- Central link of a two-axis robot wrist: it carries two actuators with crossed axes, 46 mm apart. 3,000 a year.
- Datum: joint axis Z, X away from the other joint. The other joint has the same sizes, with its axis at x = −46, its X reversed and its Z along −Y.
- Actuator: 44 mm round, z = −22.5 to 11.1. Ridge 45.6 mm across and 1.95 wide, midway between z = −8 and −6. Two lugs at ±Y, 46.6 over, 13.8 wide, 2.7 long at the front. Its output bearing (z = −20.5 to −15.5) must not be squeezed.
- A half-round cap is screwed down over plane x = 0, its face 0.2 mm clear of it so that it grips the actuator, with screw holes for M2.5 at y = ±25, z = −13.5 and 11.5.
- An end cap sits on z = 16.5, back to x = −22.8; M2.5 holes at x = −6.7, y = ±23.8. Spigot 43.96 mm, 1.5 long.
- Yokes swing past at z = −23 and 21, and 28.5 mm from the axis.
- A cable with an 8.9 × 1.4 mm plug links the actuators' rear ends.
- Peak torque 5 N m per axis.

The two joints are alike, so I make the housing the same from both ends, and each milling program simply runs twice. At 3,000 a year it is an A380 die casting with machined seats, painted outside.

Each actuator lies in a half-round saddle of 44 mm. The two saddles come within 2 mm of each other; behind the ridge's groove only 1.4 mm is left. The seat starts behind the output bearing; ahead of it the bore opens to 45 mm. Cored pockets leave lands at z = −10 to −4 and 5.5 to 8.5; the cable's way cuts the second back to about z = 7.3 between y = −16 and −7.5. A 46 × 2 mm groove in the first land places the ridge, and notches take the lugs. The notches are 3.2 mm deep at the split; their draft leaves 2.9 mm at the lugs' inner corners, 0.2 mm more than the lugs need. With 3 mm at the split there would be no clearance there, and a casting slightly off size would hold the actuator off its seat. The cap takes the other half of each lug, so I ask its designer for notches 3.2 mm deep at the split too.

The cable's way is 8.5 mm square at the waist, so the flat plug goes through on the diagonal. Outside, the lobes have a radius of 28 mm and a flat end at −22.5, which leaves 0.5 mm to the yokes. The M2.5 threads are 4.5 mm deep.

The part in build123d (millimetres):

```python
"""Housing."""

import functools
import math
from build123d import *

AXIS_SPACING = 46
WAIST = AXIS_SPACING / 2
CORE_DRAFT = 2.5
CORE_R = 0.6  # rounds the cores' edges
TAP_DRILL = {2: 1.6, 2.5: 2.05, 3: 2.5}
LOBE_R, LOBE_IDLER, LOBE_DRIVE, LOBE_CHAMFER = 28, 20.5, -22.5, 3.5
LOBE_MIDDLE = (LOBE_IDLER + LOBE_DRIVE) / 2
WAIST_BLEND = 20
SADDLE_D, MOUTH_D = 44, 45  # the actuator's seat, 44 H7, and its wider ends
SADDLE_FRONT = -10  # the seat begins well behind the output bearing, which the clamp must not squeeze
RIDGE_GROOVE_D, RIDGE_GROOVE = 46, (-8, -6)  # in saddle and clamp cap: it takes the actuator's ridge, and so places the joint along its axis
CAP_SEAT = 16.5
NOTCH_W, NOTCH_Y, NOTCH_DEPTH = 14, 23.5, 3.2  # the actuator's lugs clock it, and the cap's grip takes the torque; the depth is at the split, and draft leaves 2.9 at the lugs' corners
CLAMP_SCREW_Y = 25
CLAMP_SCREW_PITCH = 25
CLAMP_THREAD = 4.5
CAP_SCREW_X = -6.7
CAP_SCREW_Y = 23.8
CAP_THREAD = 4.5
POCKET_BANDS = ((-20.5, SADDLE_FRONT), (-4, 5.5), (8.5, 14.5))  # cored behind the saddles; the two lands between them grip the case at its end shield and at its back
POCKET_Y, POCKET_FLOOR = (-20, 20.8), 21.6
POCKET_CORNER = 2.2
LINK_WAY = (7.5, 16)
UP = (Align.CENTER, Align.CENTER, Align.MIN)
DOWN = (Align.CENTER, Align.CENTER, Align.MAX)
FAR = 100  # through everything
OTHER_JOINT = Location(Plane((-AXIS_SPACING, 0, 0), x_dir=(-1, 0, 0), z_dir=(0, -1, 0)))  # one joint's frame, seen from the other's


def lean(height, angle):
    return height * math.tan(math.radians(angle))


def both_sides(x, y):
    return [(x, y), (x, -y)]


CLAMP_SCREWS = [(y, LOBE_MIDDLE + k * CLAMP_SCREW_PITCH / 2) for k in (1, -1) for y in (CLAMP_SCREW_Y, -CLAMP_SCREW_Y)]
CAP_SCREWS = both_sides(CAP_SCREW_X, CAP_SCREW_Y)


def half_section(*corners):
    """The sketch that a round piece is revolved from: (diameter, z) at each corner."""
    with BuildSketch(Plane.XZ) as section:
        with BuildLine():
            Polyline(*[(d / 2, z) for d, z in corners], close=True)
        make_face()
    return section.sketch


def ring(bore, outside, height, edge=0):
    with BuildPart() as part:
        Cylinder(outside / 2, height, align=UP)
        if bore:
            Cylinder(bore / 2, height, align=UP, mode=Mode.SUBTRACT)
        if edge:
            chamfer(part.edges().filter_by(GeomType.CIRCLE), edge)
    return part.part


FLANK_ANGLE = math.atan2(WAIST, LOBE_IDLER) - math.acos(LOBE_R / math.hypot(WAIST, LOBE_IDLER))
FLANK_START = (-LOBE_R * math.sin(FLANK_ANGLE), LOBE_R * math.cos(FLANK_ANGLE))


def lobe_outline():
    """A lobe seen along its axis: a round end, and two flanks that blend into the other lobe's end faces."""
    (x, y), end = FLANK_START, -AXIS_SPACING - 2 * LOBE_R
    with BuildSketch() as outline:
        with BuildLine():
            ThreePointArc((x, -y), (LOBE_R, 0), (x, y))
            for side, face in ((1, -LOBE_DRIVE), (-1, LOBE_IDLER)):
                knee = x - (y - face) / math.tan(FLANK_ANGLE)
                FilletPolyline((x, side * y), (knee, side * face), (end, side * face), radius=WAIST_BLEND)
            Line((end, -LOBE_DRIVE), (end, -LOBE_IDLER))
        make_face()
    return outline.sketch


@functools.cache
def skin():
    """The outside of housing and caps. One chamfer runs round both lobes, and on through the waist."""
    with BuildPart() as part:
        extrude(lobe_outline(), FAR, both=True)
        extrude(OTHER_JOINT * lobe_outline(), FAR, both=True, mode=Mode.INTERSECT)
        chamfer(part.edges() - part.edges().filter_by(Plane.YZ), LOBE_CHAMFER)
    return part.part


def saddle(stock=0, begins=SADDLE_FRONT):
    """The actuator's seat, with a wider mouth at each end."""
    bore, step = SADDLE_D - 2 * stock, (MOUTH_D - SADDLE_D) / 2 + stock
    front, back = begins - 1, CAP_SEAT
    with BuildPart() as room:
        revolve(half_section((0, LOBE_DRIVE - 1), (MOUTH_D, LOBE_DRIVE - 1), (MOUTH_D, front), (bore, front + step), (bore, back - step),
                             (MOUTH_D, back), (MOUTH_D, LOBE_IDLER + 1), (0, LOBE_IDLER + 1)), Axis.Z)
    return room.part


def ridge_groove():
    low, high = RIDGE_GROOVE
    return Pos(0, 0, low) * ring(0, RIDGE_GROOVE_D, high - low)


def lug_notches(way):
    with BuildPart() as core:
        with BuildSketch(Plane.YZ.offset(-way * NOTCH_W / 2)):
            with Locations((0, LOBE_DRIVE)):
                Rectangle(2 * (NOTCH_Y + lean(NOTCH_W / 2, CORE_DRAFT)), 2 * (NOTCH_DEPTH + lean(NOTCH_W / 2, CORE_DRAFT)))
        extrude(amount=way * NOTCH_W, taper=CORE_DRAFT)
    return core.part


def pockets(bands, across, depth, within=FAR):
    """Cores that lighten a saddle or a cap, from the split along X."""
    with BuildPart() as cores:
        for low, high in bands:
            with BuildSketch(Plane.YZ.offset(-math.copysign(1, depth))) as mouth:
                with Locations((sum(across) / 2, (low + high) / 2)):
                    RectangleRounded(across[1] - across[0], high - low, POCKET_CORNER)
            extrude(mouth.sketch, depth + math.copysign(1, depth), taper=CORE_DRAFT)
        Cylinder(within, FAR, mode=Mode.INTERSECT)
        fillet([e for f in cores.faces() if f.normal_at().X * math.copysign(1, depth) > 0.5 for e in f.edges()], CORE_R)
    return cores.part


def link_way():
    near, far = LINK_WAY
    with BuildPart() as core:
        with BuildSketch(Plane.YZ.offset(-WAIST)):
            with Locations((-(near + far) / 2, near)):
                RectangleRounded(far - near, LOBE_IDLER - near, 1, align=(Align.CENTER, Align.MIN))
        extrude(amount=WAIST, taper=-CORE_DRAFT)
    return core.part


def saddle_cores(stock):
    return [saddle(stock), pockets(POCKET_BANDS, POCKET_Y, -POCKET_FLOOR), link_way(), lug_notches(-1)]


def cap_step(stock):
    """The step in the housing that the idler cap fills."""
    with BuildPart() as step:
        with BuildSketch(Plane.XZ):
            Polygon((1, CAP_SEAT + stock), (1, LOBE_R), (-WAIST + stock / 4, LOBE_R), (-WAIST + stock, CAP_SEAT + stock), align=None)
        extrude(amount=FAR, both=True)
    return step.part


def housing_blank(stock):
    """Stock is what a casting has over on the faces that are machined."""
    with BuildPart() as blank:
        add(skin())
        with Locations((-WAIST, 0, 0)):
            Box(AXIS_SPACING + 2 * stock, FAR, FAR, mode=Mode.INTERSECT)
        for joint in (Location(), OTHER_JOINT):
            add(joint * cap_step(stock), mode=Mode.SUBTRACT)
        with Locations((-WAIST, -CAP_SEAT - stock, CAP_SEAT + stock)):  # leaves no fin where the two steps cross
            Box(LOBE_CHAMFER, FAR, FAR, align=(Align.CENTER, Align.MAX, Align.MIN), mode=Mode.SUBTRACT)
    return blank.part


with BuildPart() as housing:
    add(housing_blank(0))
    for joint in (Location(), OTHER_JOINT):
        for core in (*saddle_cores(0), ridge_groove()):
            add(joint * core, mode=Mode.SUBTRACT)
        with Locations(joint * Plane.YZ.location), Locations(*CLAMP_SCREWS):
            Cylinder(2.5 / 2, CLAMP_THREAD, align=DOWN, mode=Mode.SUBTRACT)
            Cylinder(TAP_DRILL[2.5] / 2, CLAMP_THREAD + 0.7, align=DOWN, mode=Mode.SUBTRACT)
        with Locations(joint * Pos(0, 0, CAP_SEAT)), Locations(*CAP_SCREWS):
            Cylinder(2.5 / 2, CAP_THREAD, align=DOWN, mode=Mode.SUBTRACT)
            Cylinder(TAP_DRILL[2.5] / 2, CAP_THREAD + 0.7, align=DOWN, mode=Mode.SUBTRACT)

result = housing.part
```
